This part is the arm of a bracket that hangs on one threaded rod and carries a fibre channel beside it. Distances are from the rod's axis.
- Rod: 15.9 mm, vertical. Nuts 23.8 mm across flats and a 27 mm lock washer clamp the arm around it.
- Two clamps slide along the arm's centre line, each on a 6.35 mm screw from below with a 19 mm washer. The screws must reach 32 to 110 mm and 160 to 212 mm.
- Each clamp has a guide tab, 6.6 mm wide before 0.08 mm of paint a face. It reaches 16.3 mm from its screw towards the other clamp, with its leading edge 4.5 mm below the arm's top. Both ends of travel need a stop.
- The clamp screws suit an arm 4.5 to 6 mm thick.
- Load: 150 N at up to 160 mm, plus 200 N at the outer end, with no lasting bend.
- Dry indoor air; black.
- 20,000 a year, at low cost.

Bending decides the thickness. The arm reaches 228.6 mm out and is 50.8 mm wide. Where the first slot reaches full width, 31.7 mm from the rod, the moment is 200 x 196.9 + 150 x 128.3 = 58,600 N·mm on 181 mm³, or 324 MPa. S355 takes that at 5 mm. S235 would need 6 mm and a fifth more steel.

The slots run from 28 to 130 mm and from 139.5 to 216 mm. The 9.5 mm bridge between them stops both tabs and ties the arm's two sides together. A width of 7.4 mm leaves 7.24 after powder coating, for a coated tab of 6.76. The rod hole is 17 mm.

At 20,000 a year a die that pierces and then blanks beats laser cutting about 1 m of edge per arm. The die wants slots and bridge wider than the thickness, which they are, and corners rounded by half of it, so the 45-degree corner cuts get 2.5 mm radii. Tumbling takes off the burr before the black powder coat.

CAD program (CadQuery, mm):

```python
"""Arm plate."""

import cadquery as cq

ARM_L = 254
ARM_W = 50.8
ARM_T = 5
ARM_CHAMFER = 9.5
ARM_CORNER_R = 2.5
ROD_HOLE_D = 17  # clearance for 5/8-11 UNC or M16 threaded rod
ROD_FROM_END = 25.4
SLOT_W = 7.4  # clearance for the 1/4 in screw and the tab, with room for the powder coat
SLOT_START = 28  # from the rod's axis; under the inner clip
INNER_SLOT_L = 102
BRIDGE = 9.5
OUTER_SLOT_L = 76.5
INNER_SLOT = (-SLOT_START - INNER_SLOT_L, -SLOT_START)
OUTER_SLOT = (INNER_SLOT[0] - BRIDGE - OUTER_SLOT_L, INNER_SLOT[0] - BRIDGE)

arm = (
    cq.Workplane("XY")
    .center(ROD_FROM_END - ARM_L / 2, 0)
    .box(ARM_L, ARM_W, ARM_T, centered=(True, True, False))
    .edges("|Z")
    .chamfer(ARM_CHAMFER)
    .edges("|Z")
    .fillet(ARM_CORNER_R)
    .cut(cq.Workplane("XY").circle(ROD_HOLE_D / 2).extrude(ARM_T))
)
for x0, x1 in (INNER_SLOT, OUTER_SLOT):
    slot = cq.Workplane("XY").center((x0 + x1) / 2, 0).slot2D(x1 - x0, SLOT_W).extrude(ARM_T)
    arm = arm.cut(slot)

result = arm
```
